Four of these carry a spraying drone of 25 kg, full, and in a 3 g landing two of them may take it all, 368 N upward on each foot. Heights count from the ground and radii from the aircraft's axis: the foot stands at radius 232 mm on a 2 mm rubber sole, and the top bears against a level seat under the plastic tank at 118 mm, 78 mm wide, which reaches from radius 112 to 183 and is open outward, with M5 threads at radii 123 and 163, 27 mm to either side, whose places scatter by about 0.4 mm. They stand in wet crops and mud, and we need 1,200 a year.

The foot lies well outside the screws, so the leg leans by 34 degrees and mostly has to resist bending. A hollow cone does that with little weight: about 35 mm across at the foot and 40 at the top, with a 2.5 mm wall. At its root the load gives 368 × 77 / 2,660 mm³ = 11 MPa, well within glass-filled nylon.

On top is a tongue 66 x 70 mm and 4 mm thick. It reaches out to radius 180, which shortens the lever on the inner screws; each then pulls about 154 N. The 6 mm holes take up the scatter of the threads.

The leg is injection moulded. The hollow opens upward through the tongue and tapers by 1.2 degrees, and the tongue's edges follow the lean, so the core and the mould draw along the leg's axis. The four screw holes run square to the seat, 34 degrees off that draw, so they are drilled after moulding. The foot is closed and cut level for its sole.

The part in build123d (millimetres):

```python
"""Leg."""

import math
from functools import cache
from build123d import *

def tan(angle):
    return math.tan(math.radians(angle))


UP = (Align.CENTER, Align.CENTER, Align.MIN)
LEG_HOLE_D = 6
FOOT_R, LEG_SPLAY, LEG_FOOT_R, LEG_TAPER, SOLE_T = 232, 34, 17, 1.2, 2
LEG_WALL, LEG_SEAT_Z, LEG_TONGUE_T, LEG_TONGUE_W, LEG_TONGUE = 2.5, 118, 4, 70, (114, 180)
LEG_CORNER_R = LEG_WALL / 2  # inside corners: under the tongue, and in the hollow foot
LEG_BOLT_RS, LEG_BOLT_Y = (123, 163), 27  # four screws round the leg's root
LEG_HOLES = [(r, side * LEG_BOLT_Y) for r in LEG_BOLT_RS for side in (-1, 1)]
LEG_AXIS = Pos(FOOT_R, 0, 0) * Rot(0, -LEG_SPLAY, 0)  # z runs up the leg from the ground


def leg_cone(wall, bottom, top):
    """The leg's taper along its own axis, between two heights above the ground."""
    with BuildPart() as cone:
        with Locations((0, 0, -15)):
            Cone(LEG_FOOT_R - wall, LEG_FOOT_R + 180 * tan(LEG_TAPER) - wall, 180, align=UP)
        split(bisect_by=Plane(LEG_AXIS.inverse() * Pos(0, 0, bottom)))
        split(bisect_by=Plane(LEG_AXIS.inverse() * Pos(0, 0, top)), keep=Keep.BOTTOM)
    return cone.part


def leg_holes():
    return [LEG_AXIS.inverse() * Pos(r, y, LEG_SEAT_Z) for r, y in LEG_HOLES]


@cache
def leg_blank():
    middle, length = sum(LEG_TONGUE) / 2, LEG_TONGUE[1] - LEG_TONGUE[0]
    with BuildPart() as leg:
        for drop in (0, LEG_TONGUE_T):  # the tongue's edges follow the leg's lean, with draft
            with BuildSketch(Plane(LEG_AXIS.inverse() * Pos(middle + drop * tan(LEG_SPLAY), 0, LEG_SEAT_Z - drop))):
                RectangleRounded(length - drop / 10, LEG_TONGUE_W - drop / 10, 8 - drop / 20)
        loft(ruled=True)
        add(leg_cone(0, SOLE_T, LEG_SEAT_Z - 1))
        fillet(leg.edges(Select.NEW), LEG_CORNER_R)
        add(leg_cone(LEG_WALL, SOLE_T + LEG_WALL, LEG_SEAT_Z + 1), mode=Mode.SUBTRACT)
        fillet(leg.faces().filter_by(GeomType.PLANE).sort_by(Axis.Z)[1].edges(), LEG_CORNER_R)
    return leg.part


with BuildPart() as leg:
    add(leg_blank())
    with Locations(*leg_holes()):
        Cylinder(LEG_HOLE_D / 2, 3 * LEG_TONGUE_T, mode=Mode.SUBTRACT)

result = leg.part
```
